Fitters reach the plugs of two wrist motors through an opening under a robot's forearm. It needs a cover that keeps out dust and splashed coolant (IP 54) and comes off with hand tools.

From the opening's centre: the opening is 260 × 100 mm, in a flat rim of about 302 × 142 mm. The rim has eight M5 threads, at ±140 and ±47 mm along the forearm and ±60 mm across. A flat rubber gasket 2 mm thick lies between and should be squeezed to 1.6 mm. The cover carries nothing but an occasional knock. It rides far out on the arm, so every gram is lifted all day. 200 a year.

A flat sheet is enough over a soft gasket, since the rim is flat and the only force is the squeeze on the gasket. Cut by laser, it needs no tool of its own.

The sheet is 5052-H32, 2 mm thick, and weighs about 0.22 kg. Steel of the same thickness would weigh nearly three times as much, and this cover moves with the arm. Paint protects it from coolant.

The outline is 300 × 140 mm with 12 mm corners, just inside the rim, so no edge sticks out to catch. That puts 20 mm of sheet over the rim on every side, with the screws in the middle of the strip. The holes are 5.5 mm, which absorbs the scatter of eight threads.

With a gasket of solid rubber the cover would not seal evenly. Squeezing that by a fifth takes about 0.8 MPa, or 16 N per mm of the 20 mm strip. Over the 120 mm between the corner screws, such a load would bow a strip of this sheet by 16 × 120⁴ / (384 × 70 000 × 13.3) = 9 mm, against a squeeze of 0.4 mm, so midway the gasket would hardly be pressed. The gasket's designer is therefore asked for soft closed-cell rubber, still 2 mm thick, that takes no more than 0.01 MPa at 1.6 mm. The bow is then about 0.12 mm, which midway leaves 0.28 mm of the squeeze. So soft a gasket pushes back with only 20 N a screw, and an M5 screw would crush it. Each screw therefore also passes through a steel washer 1.6 mm thick (M6 size, 12 mm across) between sheet and rim, which stops the sheet at the right height. The eight washers add 8 g. They lie in 13 mm holes in the gasket, which its designer is asked for too.

The part in FreeCAD (millimetres):

```python
"""Forearm hatch."""

import FreeCAD as App
import Part
from FreeCAD import Vector


def corners(length, width):
    return [(i * length / 2, j * width / 2) for i, j in ((1, 1), (-1, 1), (-1, -1), (1, -1))]


CLEARANCE = {3: 3.4, 4: 4.5, 5: 5.5, 6: 6.6, 8: 9, 10: 11, 12: 13.5, 16: 17.5, 20: 22}
HATCH_SIZE = (300, 140)
HATCH_SPOTS = corners(280, 120) + corners(94, 120)
LID_SHEET = 2  # stiff enough over a soft closed-cell gasket, with a 1.6 mm washer under the sheet at each screw


def plate(size, r, thickness):
    length, width = size
    sheet = Part.makeBox(length, width, thickness, Vector(-length / 2, -width / 2, 0))
    upright = [e for e in sheet.Edges if e.BoundBox.ZLength > thickness / 2]
    return sheet.makeFillet(r, upright)


def through(spots, d, thickness):
    return [Part.makeCylinder(d / 2, thickness + 1, Vector(x, y, -0.5)) for x, y in spots]


result = plate(HATCH_SIZE, 12, LID_SHEET).cut(through(HATCH_SPOTS, CLEARANCE[5], LID_SHEET))
Part.show(result)
```
